A hand-charged spring mechanism is kept from running back by a holding pawl, and this axle guides that pawl. Two steel plates, 4 mm thick with their outer faces 60 mm apart, have reamed 12 mm holes in line for it. Outside the left plate come a 2.5 mm washer and the 5 mm thick pawl, whose far face lies 67.6 mm from the right plate's outer face. The pawl's slot is 12.1 mm wide: it swings 3.5° and can slide back 6 mm into a buffer. The buffer takes the thrust, estimated at up to 5 kN, so allow the axle a tenth of it, 500 N, as side load from friction. A lever sweeps past 2.3 mm outside the right plate, and beyond the pawl a crank passes 10.7 mm from the axis. It works greased, indoors; 2,000 are needed a year.

The pawl hangs outside the plates, so the axle runs through both of them and overhangs at one end only. With 500 N at the pawl's middle, 5.1 mm from the plate, an 11.9 mm shank sees 500 × 5.1 / 165 mm³ = 15 MPa. Plain C45 carries that without hardening, and the axle is turned from bar and zinc-plated.

The shank is 0.1 mm under the reamed holes, so it slides in from the right and can be drawn out again. Its head is only 1.5 mm thick, because the lever passes 2.3 mm from the plate; 0.8 mm remains.

At the other end a 9 mm groove takes an E-clip. The clip is 18.5 mm across, or 9.25 mm from the axis, and so clears the crank at 10.7 mm. The length between head and groove is 67.8 mm, 0.2 mm beyond the pawl's far face, so the pawl stays free to swing.

CAD program (FreeCAD, mm):

```python
"""Pawl axle."""

import FreeCAD as App
import Part
from FreeCAD import Vector

PLAY = 0.05
CLIP = {8: (6, 12, 0.7), 12: (9, 18.5, 1.1), 16: (12, 23, 1.3)}  # DIN 6799 by shaft: groove, outside, thickness
AXLE_D = 12
AXLE_PLAY = 0.1  # under the reamed holes; zinc takes 0.02 of it
HOUSING_IN, HOUSING_T = 26, 4
HOUSING_OUT = HOUSING_IN + HOUSING_T
HOLD_PAWL_T = 5
HOLD_WASHER = 2.5
HOLD_X = -HOUSING_OUT - HOLD_WASHER - 0.1 - HOLD_PAWL_T


def turned(steps, start=0, lead=0.4):
    """Revolves steps (diameter, length) about z from start, with a lead-in at both ends."""
    corners, z = [], start
    for diameter, length in steps:
        corners += [(diameter / 2, z), (diameter / 2, z + length)]
        z += length
    first, last = corners[0][0], corners[-1][0]
    corners = [(first - lead, start), (first, start + lead), *corners[1:-1], (last, z - lead), (last - lead, z)]
    points = [Vector(x, 0, h) for x, h in [(0, start), *corners, (0, z), (0, start)]]
    profile = Part.Face(Part.makePolygon(points))
    return profile.revolve(Vector(0, 0, 0), Vector(0, 0, 1), 360)


def clip_end(diameter, play=PLAY):
    """The groove for an E-clip, and the collar behind it."""
    return [(CLIP[diameter][0], CLIP[diameter][2] + 0.05), (diameter - play, 1.5)]


diameter = AXLE_D
grip = HOUSING_OUT - HOLD_X
play = AXLE_PLAY
end_play = 0.2

pin = turned([(diameter + 4, 1.5), (diameter - play, grip + end_play), *clip_end(diameter, max(play, PLAY))], start=-1.5)

result = pin
Part.show(result)
```
